Power electronics on a rail cart sit in a sealed box under the deck, and the joint below its lid has to keep out dust and hose water. The box's flat rim surrounds a mouth of 755 × 495 mm. The lid is a 2.5 mm sheet, 820 × 550 mm, held by fourteen M5 screws. From the centre, they stand at 0, ±197 and ±394 mm along both long edges, 264 mm out, and at ±88 mm along both short edges, 394 mm out. The lid comes off for service and goes back many times. Design the seal for this joint; 50 a year.

A thin lid bends between screws up to 197 mm apart, so the seal must be soft and follow it. Closed-cell EPDM sponge does that at low pressure and does not soak up water. I use 3 mm sheet and squeeze it to 2 mm, which leaves some spring where the lid bows or the rim is not quite flat.

The sponge alone cannot stop the lid at those 2 mm: it resists each screw with a few hundred newtons, while an M5 screw tightened as usual pulls with several thousand, and would crush it flat there. So each screw clamps the lid on a steel spacer 10 mm across, 5.5 mm in the bore and 2 mm high, and the gasket's fourteen holes are 11 mm wide to take them. I ask the lid's designer for these spacers, glued to the lid's underside in line with its screw holes.

The gasket covers the whole rim, from the mouth to the lid's edge, as one closed frame without joints. The screws and their spacers pass through the 11 mm holes in it. Inside them an unbroken strip of 11 mm remains, so water that creeps along a thread is still outside the seal.

The sheet is self-adhesive and is stuck to the lid, so it lifts off with it and cannot fall into the box. At 50 a year it is cut by laser from the drawing, without a die.

CAD program (build123d, mm):

```python
"""Lid gasket. Closed-cell EPDM sponge, stuck to the lid and drawn at its free thickness."""

from build123d import *

SHEET, SHEET_R = 2.5, 2.5  # brackets and boxes: thickness, inner bend radius
POWER_BOX = (760, 500, 175)  # length, width, depth
LID_L, LID_W, LID_R, LID_SCREW = 820, 550, 8, (394, 264)  # it overlaps the box all round, and passes through a hatch in the deck above
LID_SPANS = (4, 3)  # between its screws, along each side
GASKET_T = 3
SPACER_D = 10  # steel spacers on the lid, one round each screw and 2 high, stop it before the sponge is crushed
CLEAR = {3: 3.4, 4: 4.5, 5: 5.5, 6: 6.6, 8: 9, 10: 11, 12: 13.5, 16: 17.5}


def outline(*corners):
    """A face through corners (x, y), or (x, y, radius) where one is rounded."""
    if sum(a[0] * b[1] - b[0] * a[1] for a, b in zip(corners, corners[1:] + corners[:1])) < 0:
        corners = corners[::-1]
    with BuildSketch() as flat:
        Polygon(*[c[:2] for c in corners], align=None)
        for x, y, radius in (c for c in corners if len(c) == 3):
            fillet(flat.vertices().sort_by_distance((x, y, 0))[0], radius)
    return flat.sketch


def oblong(x0, y0, x1, y1, *radius):
    return outline((x0, y0, *radius), (x1, y0, *radius), (x1, y1, *radius), (x0, y1, *radius))


def both(values):
    return sorted({s * v for v in values for s in (1, -1)})


def grid(xs, ys):
    return [(x, y) for x in xs for y in ys]


def round_lid(reaches, spans):
    """Places of the screws along the four edges of a lid."""
    xs, ys = ([reach * (2 * k / count - 1) for k in range(count + 1)] for reach, count in zip(reaches, spans))
    return grid(xs, both(ys[:1])) + grid(both(xs[:1]), ys[1:-1])


LID_HOLES = round_lid(LID_SCREW, LID_SPANS)


def lid_outline():
    return oblong(-LID_L / 2, -LID_W / 2, LID_L / 2, LID_W / 2, LID_R)


def box_mouth(box):
    x, y = box[0] / 2 - SHEET, box[1] / 2 - SHEET
    return oblong(-x, -y, x, y, SHEET_R)


shape = lid_outline()
thickness = GASKET_T
holes = [(CLEAR[SPACER_D], LID_HOLES)]
openings = [box_mouth(POWER_BOX)]

with BuildPart() as piece:
    extrude(shape, thickness / 2, both=True)
    for opening in openings:
        extrude(opening, thickness, both=True, mode=Mode.SUBTRACT)
    for d, places in holes:
        with Locations(*places):
            Hole(d / 2)

result = piece.part
```
